Needed: the link between the end of a steel axle and the smaller steel pin on which a toy's nylon cage wheel turns. Distances are in mm from the axle's end face, outward.

- Axle: 1.8 ± 0.035 over a knurl, ending at 0.
- Pin: 1.4 ± 0.02 over a knurl, on the same centre line, its tip at 1.8.
- Wheel hub: boss 4.6 across, inner face at 5.8. It needs 0.3 of end play and rubs here when pushed inward.
- Both steel parts are pushed in by hand press and must then stay put, over the whole scatter of sizes.
- In a fall: 50 N along, or 20 N across at 6.5.
- Dry indoor use, no lubricant.
- 400,000 a year.

The hub rubs on this part without oil, and two knurled steels must hold in it, so I choose acetal and mould it.

The fits are the hard part. I allow ±0.045 mm on a moulded bore; with the axle's ±0.035 mm the fit varies by ±0.08 mm, too much for a plain round bore. Each bore is therefore nearly free, 1.78 and 1.38 mm, with three flats on 1.70 and 1.30 mm that crush. At the flats the axle is 0.02 to 0.18 mm tight, the pin 0.035 to 0.165 mm.

The outside is 3.4 mm, and the length 10 mm: 4.5 mm on the axle, a solid web of 1.8 mm, and 3.7 mm on the pin. It ends 0.3 mm short of the hub. Both steels bottom on the web, so an inward end load does not rely on the grip. The mould parts at the web's middle, with 0.55 degrees of draft either way. Each mouth has a lead-in.

CAD program (build123d, mm):

```python
"""Axle sleeve."""

import functools
import math
from build123d import *

HUB_BOSS_FACE = 44.3
LEAD_IN = 0.3
AXLE_D = 1.8
AXLE_LENGTH = 77
SLEEVE_D, SLEEVE_LENGTH = 3.4, 10
PIN_D, PIN_DEEP = 1.4, 3.7
BORE_PRESS, LAND_PRESS = 0.02, 0.1  # interference over the crests of the knurls: in the sleeve's round bores, and at three lands in each, which crush
END_PLAY = 0.3  # on each side of a hub
SLEEVE_START = HUB_BOSS_FACE - END_PLAY - SLEEVE_LENGTH
DRAFT = 0.75
FIT_DRAFT = 0.55
SHUT_OFF = 3  # this and DRAFT shape nothing here; the sleeve's draft is FIT_DRAFT
TAN_DRAFT, TAN_FIT_DRAFT, TAN_SHUT_OFF = (math.tan(math.radians(angle)) for angle in (DRAFT, FIT_DRAFT, SHUT_OFF))
ON_FOOT = (Align.CENTER, Align.CENTER, Align.MIN)


def level(z):
    return Plane.XY.offset(z)


def sleeve_web():
    """Where the solid web between the sleeve's two bores begins and ends."""
    return AXLE_LENGTH / 2 - SLEEVE_START, SLEEVE_LENGTH - PIN_DEEP


@functools.cache
def make_axle_sleeve():
    """The axle enters at z = 0 and the hub pin at the other end; both bottom on the web, from which the outside is drafted both ways.

    The axle's end face, from which the brief counts, lies at z = 4.5; HUB_BOSS_FACE and SLEEVE_START count from the axle's middle.
    """
    deep, pin_floor = sleeve_web()
    parting = (deep + pin_floor) / 2
    foot_r, shoulder_r = (SLEEVE_D / 2 - run * TAN_FIT_DRAFT for run in (parting, SLEEVE_LENGTH - parting))
    with BuildPart() as sleeve:
        with BuildSketch(Plane.XZ):
            Polygon((0, 0), (foot_r, 0), (SLEEVE_D / 2, parting), (shoulder_r, SLEEVE_LENGTH), (0, SLEEVE_LENGTH), align=None)
        revolve(axis=Axis.Z)
        # two bores, each with three lands and a lead-in
        for d, mouth, depth in ((AXLE_D, Plane.XY, deep), (PIN_D, -level(SLEEVE_LENGTH), PIN_DEEP)):
            with BuildSketch(mouth):
                Circle((d - BORE_PRESS) / 2)
                RegularPolygon((d - LAND_PRESS) / 2, 3, major_radius=False, mode=Mode.INTERSECT)
            extrude(amount=depth, mode=Mode.SUBTRACT)
            with Locations(mouth):
                Cone((d + LEAD_IN) / 2, (d - LEAD_IN) / 2, 1.5 * LEAD_IN, align=ON_FOOT, mode=Mode.SUBTRACT)
    return sleeve.part


result = make_axle_sleeve()
```
